To centre a chuck on an A2-6 lathe spindle, 600 rings a year must join the spindle's nose (taper 106.375 mm at its flange face, 7 degrees 7 minutes 30 seconds a side, 14 mm high) to a recess 170 mm across and 5 mm deep in the chuck's back. With the recess's floor and centre as datum, six M12 bolts pass through on 133.4 mm at 60, 90, 120, 240, 270 and 300 degrees, the spindle's 19.05 mm drive button stands on the same circle at 0 or 180 degrees, and the chuck has three M6 threads on 150 mm at 15, 135 and 255 degrees, all counted counterclockwise as seen from the front. A sliding wedge, 106 mm inside and 132 mm outside, with 14 mm flutes round the six bolts, stops against the front face with up to 23.2 kN, and the ring is taken on and off in a workshop with coolant about.

Run-out depends on the taper, the faces and the rim, and they must survive repeated mounting and the wedge's blows. The ring is 20MnCr5, turned from hollow bar, case hardened, then ground on all of them: first the front face, then, in one clamping on it, the taper, the rear face and the rim.

It is 17 mm thick, so the 14 mm nose ends 3 mm short of the front face and cannot meet the wedge. The taper narrows the hole to about 102 mm at the front, or 103 mm across its chamfer, which leaves the wedge's rear edge, from 106 mm outward, something to stop on.

The rim is 169.99 mm, 0.01 mm under the recess. Two pockets 19.5 mm across and 8.5 mm deep let the drive button enter either way round.

Left sharp, the bore's front edge and the mouths of all the holes could cut a hand that lifts the ring, so they have 0.5 mm chamfers. At the front, those of the bolt holes are 14.5 mm across and reach only 0.25 mm past the edges of the wedge's 14 mm flutes.

The three M6 heads are sunk 7 mm from behind, below the face that seats on the spindle. They only hold the ring to the chuck; the six M12 bolts clamp both to the spindle.

The part in FreeCAD (millimetres):

```python
"""Adapter."""

import FreeCAD as App
import Part
from FreeCAD import Vector
from math import cos, radians, sin

edge = 0.5  # chamfers of the holes and of the bore's front edge; the others are twice as wide
CLEARANCE = {5: 5.5, 6: 6.6, 8: 9, 12: 13.5}
bolt_circle, bolt_angles = 133.4, (60, 90, 120, 240, 270, 300)  # A2-6
bolt_hole = CLEARANCE[12]
recess_d = 170
adapter_t, adapter_fit, taper_d, taper_slope = 17, 0.01, 106.375, 1 / 8
button_d, button_depth, button_angles = 19.5, 8.5, (0, 180)  # for the 19.05 drive button
adapter_circle, adapter_angles = 150, (15, 135, 255)
adapter_m = 6
adapter_cbore = 11
adapter_cbore_depth = 7


def on_circle(d, angles, z):
    return [Vector(d / 2 * cos(radians(a)), d / 2 * sin(radians(a)), z) for a in angles]


def from_behind(radius, depth, d, angles):
    places = on_circle(d, angles, -adapter_t)
    mouths = [Part.makeCone(radius + edge, radius - edge, 2 * edge, p) for p in places]
    return [Part.makeCylinder(radius, depth, p) for p in places] + mouths


def front_mouths(radius, d, angles):
    """The chamfers of through holes at the front face."""
    return [Part.makeCone(radius - edge, radius + edge, 2 * edge, p) for p in on_circle(d, angles, -2 * edge)]


def turned(*profile):
    points = [Vector(x, 0, z) for x, z in profile]
    face = Part.Face(Part.makePolygon(points + points[:1]))
    return face.revolve(Vector(0, 0, 0), Vector(0, 0, 1), 360)


r, c, taper = (recess_d - adapter_fit) / 2, 2 * edge, taper_d / 2
adapter = turned((taper - (adapter_t - edge) * taper_slope, -edge), (taper - adapter_t * taper_slope + edge, 0),
                 (r - c, 0), (r, -c), (r, c - adapter_t), (r - c, -adapter_t),
                 (taper + c, -adapter_t), (taper - c * taper_slope, c - adapter_t))

holes = from_behind(bolt_hole / 2, adapter_t, bolt_circle, bolt_angles)
holes += from_behind(button_d / 2, button_depth, bolt_circle, button_angles)
holes += from_behind(CLEARANCE[adapter_m] / 2, adapter_t, adapter_circle, adapter_angles)
holes += from_behind(adapter_cbore / 2, adapter_cbore_depth, adapter_circle, adapter_angles)
holes += front_mouths(bolt_hole / 2, bolt_circle, bolt_angles)
holes += front_mouths(CLEARANCE[adapter_m] / 2, adapter_circle, adapter_angles)
for hole in holes:
    adapter = adapter.cut(hole)

result = adapter
Part.show(result)
```
